Design the lever arm that the stockman holds on a headgate's handle. A 6 mm release rod runs inside it, from a button at the top to a catch at the bottom.

From its lower end:
- the handle's steel head lies along its side for the first 87 mm, permanently joined;
- the middle of the hand is 450 to 500 mm up;
- a push-on rubber grip, 120 mm long with a 32.8 mm bore, sits at the top and must stretch slightly to stay on;
- a guide for the rod, of cotton-phenolic laminate, presses into each end. Its plug is 29.1 mm in diameter and 20 mm long, under a 32 mm collar.

Allow for 400 N across the hand. The guides must stay tight from −20 to +40 °C, outdoors. 300 a year.

A tube gives stiffness and houses the rod. S355 tube of 34 × 3 mm stretches the rubber grip by 1.2 mm. At 530 mm long it puts the middle of the grip 470 mm up.

It bends most where the head's support ends: 400 × (470 − 87) / 2,080 mm³ = 74 MPa.

The plain bore is 28 mm, so each end is reamed to 29 mm for a depth of 25 mm. That holds the 29.1 mm plugs 0.1 mm tight and leaves a 2.5 mm wall. The laminate expands by about 30 millionths per °C and steel by 12, so from +20 to −20 °C the plugs lose 29 × 40 × 0.000018 = 0.02 mm of that and stay tight; warmth tightens them. The lower seat lies right beside the weld, which would pull it out of round, so both seats are reamed after welding.

The tube is galvanised together with the head. The seats are masked, since about 0.14 mm of zinc across the bore would more than double the tightness of the press fit.

The model, in CadQuery:

```python
"""Handle tube."""

import cadquery as cq

HANDLE_D = 34
HANDLE_WALL = 3
HANDLE_LENGTH = 530
GUIDE_SEAT = (29, 25)

result = (
    cq.Workplane("XY")
    .circle(HANDLE_D / 2)
    .circle(HANDLE_D / 2 - HANDLE_WALL)
    .extrude(HANDLE_LENGTH)
)
for z, way in ((0, 1), (HANDLE_LENGTH, -1)):
    seat = (
        cq.Workplane("XY", origin=(0, 0, z))
        .circle(GUIDE_SEAT[0] / 2)
        .extrude(way * GUIDE_SEAT[1])
    )
    result = result.cut(seat)
```
